A robot's slewing reducer needs a fixed ring between it and the base, 300 a year, in a place that gets splashed. Heights count from the base's seat, which has a 270 mm through bore, sixteen M12 threads on 324 mm and a 10 mm dowel at radius 150: the reducer's output face (170 mm across, nine M12 threads on 140 mm, an 8 mm pin at radius 70) lies at 20 mm, its 250 mm case flange turns between 51 and 75 mm, the turret begins at 75 mm, and a 20 mm stop pin sweeps round at radius 164, down to 58 mm. A sealed 65 mm cable tube passes up the middle, its flange held under the ring by four M4 screws on 81 mm, and a 45 × 16 mm steel bar with an M8 screw at 15 mm must stand upright in the pin's path and take 15 kN at 65 mm, while the ring passes 2,450 N m of torque and 2,700 N m of tilt to the base. The reducer's old grease must leave through the ring, at an M10 × 1 plug on its outside, and a 6 mm key must drop into a slot in the ring's rim when the robot stands at zero.

The ring has to hold a reducer inside, let a pin run round outside, and survive that pin striking the bar. Ductile iron takes the blow without cracking as grey iron might. It is sand cast, then turned all over.

The floor under the reducer is 25 mm thick, so an M12 × 45 screw from below has 20 mm in the output. Above it a 12 mm wall stands 13 mm clear of the turning flange. Outside the wall the deck is at 56 mm, 2 mm under the pin.

Sixteen scallops sink the base screws below the deck: their heads sit at 28 mm and end at 40 mm. The scallops are open outward, so water and dirt run off. The steel bar is keyed into a slot 16.2 mm wide, which takes the side force off its screw. Three 10 mm holes drain the inside into the base. An O-ring groove at the foot of the bore seals the tube.

The part in build123d (millimetres):

```python
"""Base ring. Heights count from the floor under the base, whose seat is at z = 172."""

import math
from dataclasses import dataclass
from build123d import *

SHOULDER_X, SHOULDER_Z = -170, 515      # axis 2 from the foot's middle
ARM_LENGTH = 760                        # axis 2 to axis 3
FORE_LENGTH = 780                       # axis 3 to the wrist centre
HAND_LENGTH = 140                       # wrist centre to the tool face
DRAFT = 1.5
BASE_TOP = 172
RING_R, RING_DECK, RING_NECK_R, RING_TOP = 176, 228, 150, 245
SCALLOP_D, SCALLOP_Z = 36, 200
TURRET_Z = 247
DISC_R = 180
DRUM_R = 139
TURRET_BACK = 22
HUB_ROOM_R = 143
DRUM_PAD_R = 146
ZERO_PAD_ANGLE = -10
SHOULDER_PAD_Y, ELBOW_PAD_Y = 62, 80
ELBOW_R = 88
ELBOW_FAR = 76
COLLAR_END = -172
SEAL_END = -214
SEAL_R = 87
ROOT_R = 73
OVAL_FRONT_R = 65
CHEEK_OUT = 73
CHEEK_IN = 55
BARREL_HALF = 53.5
NOSE_X = -84
NOSE_END = -111
HOUSING_R, HOUSING_END, FLANGE_D = 48.5, -131, 80
RING_PILOT_D = 270
RING_LOW = 167
RING_ROOM_R = 138
CARRIER1_Z = 192
OUTPUT6_X = -122
TUBE_D = 65
TUBE_FLANGE = 6
STOP_X = 153
STOP_WIDE = 45
STOP_THICK = 16
STOP_BOLT_Z = 187
ZERO_WIDE = 6                           # a key this thick drops into both slots of a joint when it stands at zero
RING_PLAY = 0.3
GROOVE_WIDE = 2.7
GROOVE_DEEP = 1.5
PITCH = {3: 0.5, 4: 0.7, 5: 0.8, 6: 1, 8: 1.25, 10: 1.5, 12: 1.75}
TAP_DRILL = {3: 2.5, 4: 3.3, 5: 4.2, 6: 5, 8: 6.8, 10: 8.5, 12: 10.2}
CLEARANCE = {3: 3.4, 4: 4.5, 5: 5.5, 6: 6.6, 8: 9, 10: 11, 12: 13.5}
DRILL_POINT = 140
EDGE_BREAK = 0.4                        # open cut edges are chamfered this much on the mill, but small pieces are tumbled


def up(z, x=0, y=0):
    return Plane((x, y, z), (1, 0, 0), (0, 0, 1))


def down(z, x=0, y=0):
    return Plane((x, y, z), (1, 0, 0), (0, 0, -1))


def near(y, x=0, z=0):
    return Plane((x, y, z), (1, 0, 0), (0, -1, 0))


def far(y, x=0, z=0):
    return Plane((x, y, z), (-1, 0, 0), (0, 1, 0))


def rear(x, y=0, z=0):
    return Plane((x, y, z), (0, 1, 0), (1, 0, 0))


def polar(r, angle, about=(0, 0)):
    return about[0] + r * math.cos(math.radians(angle)), about[1] + r * math.sin(math.radians(angle))


def circle_of(count, d, start=0):
    return [polar(d / 2, start + 360 * k / count) for k in range(count)]


def corners(a, b):
    return [(a, b), (-a, b), (-a, -b), (a, -b)]


def outline(points, round_by=0):
    with BuildSketch() as sketch:
        with BuildLine():
            Polyline(*points, close=True)
        make_face()
        if round_by:
            fillet(sketch.vertices(), round_by)
    return sketch.sketch.face()


def section(profile):
    """Half of a round piece, as (r, z), to be revolved about z."""
    return Plane.XZ * outline(profile)


def oblong(width, high, round_by, at=(0, 0)):
    return outline([(at[0] + x, at[1] + y) for x, y in corners(width / 2, high / 2)], round_by)


def drawn(shape, face, amount, draft=DRAFT):
    """The outline, laid on the face and drawn out of it (into it, if negative), narrowing by its draft."""
    flat = face * shape
    flat = flat if flat.normal_at().dot(face.z_dir) * amount > 0 else -flat
    way = face.z_dir * amount
    return Solid.extrude_taper(flat, way, draft) if draft else Solid.extrude(flat, way)


def spun(profile, face=Plane.XY):
    return face * Solid.revolve(section(profile), 360, Axis.Z)


@dataclass
class Cut:
    """Like holes that go into a face: drilled, tapped, reamed, or a milled round seat."""
    kind: str
    face: Plane
    d: float
    depth: float
    spots: tuple = ((0, 0),)
    through: bool = False
    lead: float = 0         # lead-in chamfer
    above: float = 0        # metal stands this high over the face
    fit: bool = False       # H7
    pitch: float = 0        # a fine thread
    spare: float = 2        # the drill goes this much deeper than the reamer
    cone: float = 90        # included angle of the lead-in

    @property
    def thread_pitch(self):
        return self.pitch or PITCH[self.d]

    @property
    def drill_d(self):
        return {"tap": self.d - self.pitch if self.pitch else TAP_DRILL.get(self.d), "ream": self.d - 0.2}.get(self.kind, self.d)

    @property
    def drill_depth(self):
        return self.depth + (0 if self.through or self.kind in ("drill", "seat") else 3 * self.thread_pitch if self.kind == "tap" else self.spare)

    def cutter(self):
        r, core, ramp = self.d / 2, self.drill_d / 2, self.lead / math.tan(math.radians(self.cone / 2))
        mouth = [(0, self.above), (r + self.lead, self.above)] + ([(r + self.lead, 0)] if self.above and self.lead else []) + ([(r, -ramp)] if self.lead else [])
        if self.through or self.kind == "seat":
            return spun([*mouth, (r, -self.depth), (0, -self.depth)])
        step = [(r, -self.depth), (core, -self.depth)] if core < r else []
        return spun([*mouth, *step, (core, -self.drill_depth), (0, -self.drill_depth - core / math.tan(math.radians(DRILL_POINT / 2)))])


def seat(face, d, depth, lead=0, fit=False, **more):
    return Cut("seat", face, d, depth, lead=lead, fit=fit, **more)


@dataclass
class Slot:
    """A zero slot. It begins at the radius start from the face's origin, and runs outward at that angle."""
    face: Plane
    angle: float
    start: float
    end: float
    depth: float
    spots = ((0, 0),)

    def cutter(self):
        with BuildPart() as slot:
            with BuildSketch():
                with PolarLocations((self.start + self.end + ZERO_WIDE) / 2, 1, self.angle):
                    SlotOverall(self.end + ZERO_WIDE - self.start, ZERO_WIDE)
            extrude(amount=-self.depth)
        return slot.part


def machine(cuts):
    """Cuts these holes and seats into the piece that is being built."""
    tools = [(cut.cutter(), cut) for cut in cuts]
    if tools:
        add([tool.moved(cut.face.location * Pos(*spot)) for tool, cut in tools for spot in cut.spots], mode=Mode.SUBTRACT)


@dataclass
class Bolts:
    """A set of cap screws; grip is what they pass before their thread."""
    size: int
    length: int
    grip: float
    spots: list

    def clear(self, face, depth=None, above=0):
        return Cut("drill", face, CLEARANCE[self.size], depth or self.grip, self.spots, True, above=above)

    def tap(self, face, through=0):
        return Cut("tap", face, self.size, through or self.length - self.grip + 2 * PITCH[self.size], self.spots, bool(through))

    def sink(self, face, d, depth, above=0):
        return Cut("seat", face, d, depth, self.spots, above=above)


@dataclass
class Reducer:
    """Its output face is z = 0, and its input lies toward +z."""
    flange_d: int
    body_d: int
    out_d: int
    long: int
    case_from: float
    flange_from: int
    flange_to: int
    bore: float
    case_bolts: Bolts
    out_bolts: Bolts
    input_d: int
    input_from: float
    dowel: tuple = ()
    ring_d: int = 0     # O-ring in the output face
    cup_floor: float = 0    # a unit that is open behind; its wave generator comes loose

    @property
    def dowel_size(self):
        return (8, 20) if self.ring_d else (6, 12)

    @property
    def dowel_angle(self):
        (x, y), = self.dowel
        return math.degrees(math.atan2(y, x))

    def dowel_seat(self, face):
        return Cut("ream", face, self.dowel_size[0], self.dowel_size[1] / 2 + 1, self.dowel)

    @property
    def out_tap(self):
        bolts = self.out_bolts
        return Cut("tap", down(0), bolts.size, bolts.tap(down(0)).depth, [(x, -y) for x, y in bolts.spots], True)

    @property
    def dowel_hole(self):
        return Cut("ream", down(0), self.dowel_size[0], self.dowel_size[1] / 2, [(x, -y) for x, y in self.dowel], True)


REDUCER1 = Reducer(250, 199, 170, 72, 6, 31, 55, 71, Bolts(8, 35, 24, circle_of(12, 233, 15)), Bolts(12, 45, 25, circle_of(9, 140)), 94, 44, [(-70, 0)], 100)
RING_BOLTS = Bolts(12, 45, SCALLOP_Z - BASE_TOP, circle_of(16, 324, 11.25))
RING_DOWEL = [(-150, 0)]
TUBE_BOLTS = Bolts(4, 16, TUBE_FLANGE, circle_of(4, 81, 45))
STOP_BOLT = Bolts(8, 60, STOP_WIDE, [(0, 0)])
ZEROS = {
    "Base ring": [Slot(up(RING_DECK), 90, RING_R - 5, RING_R, 5)],
    "Turret": [Slot(down(TURRET_Z), -90, RING_R - 5, DISC_R, 5), Slot(far(TURRET_BACK, SHOULDER_X, SHOULDER_Z), 90 + ZERO_PAD_ANGLE, DRUM_R + 1, DRUM_PAD_R, 10)],
    "Upper arm": [Slot(near(SHOULDER_PAD_Y), 90 - ZERO_PAD_ANGLE, HUB_ROOM_R - 7.5, HUB_ROOM_R + 17, 4), Slot(near(ELBOW_PAD_Y, 0, ARM_LENGTH), -90, 111, 142, 4)],
    "Elbow housing": [Slot(far(ELBOW_FAR), -90, ELBOW_R - 4.5, ELBOW_R, 8)],
    "Seal ring": [Slot(up(COLLAR_END - SEAL_END), 112.5, ROOT_R - 5, SEAL_R, 5)],
    "Roll flange": [Slot(down(0), -112.5, ROOT_R - 5, ROOT_R, 10)],
    "Forearm": [Slot(near(-CHEEK_OUT, -FORE_LENGTH), 180, OVAL_FRONT_R, OVAL_FRONT_R + 6, CHEEK_OUT - CHEEK_IN + 0.5)],
    "Wrist housing": [Slot(near(-BARREL_HALF), 180, OVAL_FRONT_R - 2, -NOSE_X, 4.5)],
    "Flange housing": [Slot(up(NOSE_END - HOUSING_END), 112.5, FLANGE_D / 2 - 3, HOUSING_R, 4)],
    "Tool flange": [Slot(up(HAND_LENGTH + OUTPUT6_X), 112.5, FLANGE_D / 2 - 3, FLANGE_D / 2, 8.5)],
}


def plug_hole(face, depth):
    return Cut("tap", face, 10, depth, through=True, pitch=1)     # M10x1 for a DIN 908 grease plug


RING_PROFILE = [(TUBE_D / 2 + GROOVE_WIDE, RING_LOW), (RING_PILOT_D / 2 - 1, RING_LOW), ((RING_PILOT_D - RING_PLAY) / 2, RING_LOW + 1), ((RING_PILOT_D - RING_PLAY) / 2, BASE_TOP),
                (RING_R, BASE_TOP), (RING_R, RING_DECK - 2), (RING_R - 2, RING_DECK), (RING_NECK_R, RING_DECK), (RING_NECK_R, RING_TOP), (RING_ROOM_R, RING_TOP),
                (RING_ROOM_R, CARRIER1_Z + 4), (REDUCER1.out_d / 2 + 0.5, CARRIER1_Z + 4), (REDUCER1.out_d / 2, CARRIER1_Z + 3.5), (REDUCER1.out_d / 2, CARRIER1_Z),
                (TUBE_D / 2, CARRIER1_Z), (TUBE_D / 2, RING_LOW + GROOVE_DEEP + 0.3), (TUBE_D / 2 + 0.3, RING_LOW + GROOVE_DEEP), (TUBE_D / 2 + GROOVE_WIDE, RING_LOW + GROOVE_DEEP)]
CARRIER_HOLES = REDUCER1.out_bolts.clear(down(RING_LOW))
DRAIN1_X, DRAIN1_Y, DRAIN1_Z, DRAIN1_IN = -9, 168, 181, 43        # the old grease of axis 1 leaves under the reducer
DRAIN1, DRAIN1_ROOF = far(DRAIN1_Y, DRAIN1_X, DRAIN1_Z), down(DRAIN1_Z + 10)
RING_CUTS = [
    RING_BOLTS.clear(down(BASE_TOP)),
    Cut("ream", down(BASE_TOP), 10, 12, RING_DOWEL),
    REDUCER1.dowel_seat(up(CARRIER1_Z)),
    TUBE_BOLTS.tap(down(RING_LOW)),
    STOP_BOLT.tap(rear(STOP_X, 0, STOP_BOLT_Z)),
    Cut("drill", up(CARRIER1_Z + 4), 10, CARRIER1_Z + 4 - RING_LOW, circle_of(3, 230, 60), True),       # water runs down through the base and out between its feet
    seat(up(CARRIER1_Z), 90, 3), Cut("drill", up(CARRIER1_Z), 8, CARRIER1_Z - DRAIN1_Z + 2, [(DRAIN1_X, DRAIN1_IN)]),
]
DRAIN1_HOLES = [Cut("drill", DRAIN1, 9, DRAIN1_Y - DRAIN1_IN), plug_hole(DRAIN1, 12)]
SCALLOP_ANGLES = [math.degrees(math.atan2(y, x)) for x, y in RING_BOLTS.spots]
SCALLOP_MOUTH = math.sqrt(RING_R ** 2 - SCALLOP_D ** 2 / 4) - EDGE_BREAK


def scallop():
    """Its mouth flares, which breaks the two upright edges."""
    half = [(RING_NECK_R + 1, SCALLOP_D / 2), *shifted([(0, 0), (8, 8), (26, 8)], SCALLOP_MOUTH, SCALLOP_D / 2)]
    with BuildSketch() as sketch:
        add(outline([*[(x, -y) for x, y in half], *half[::-1]]))
        inner, _, *outer = sketch.vertices().group_by(Axis.X)
        fillet([vertex for pair in (inner, *outer) for vertex in pair], 10.5)
    return sketch.sketch.face()


def stop_recesses():
    """The stop has room to bend between the two rear scallops, and is keyed into a slot below them."""
    return [oblong(56, 50, 6.5, (0, SCALLOP_Z + 25)), oblong(STOP_THICK + 0.2, 48, 6.5, (0, STOP_BOLT_Z))]


def plug_recess():
    return oblong(24, 26, 4.5, (DRAIN1_X, -DRAIN1_Y - 13))


def shifted(spots, x, y):
    return [(x + a, y + b) for a, b in spots]


with BuildPart() as ring:
    revolve(section(RING_PROFILE), Axis.Z)
    add([drawn(scallop().rotate(Axis.Z, angle), up(SCALLOP_Z), RING_DECK - SCALLOP_Z, 0) for angle in SCALLOP_ANGLES], mode=Mode.SUBTRACT)
    add([drawn(recess, rear(STOP_X), RING_R - STOP_X, 0) for recess in stop_recesses()], mode=Mode.SUBTRACT)
    add(drawn(plug_recess(), DRAIN1_ROOF, RING_DECK - BASE_TOP, 0), mode=Mode.SUBTRACT)
    machine([*RING_CUTS, CARRIER_HOLES, *ZEROS["Base ring"]])
    machine(DRAIN1_HOLES[:1])
    machine(DRAIN1_HOLES[1:])

result = ring.part
```
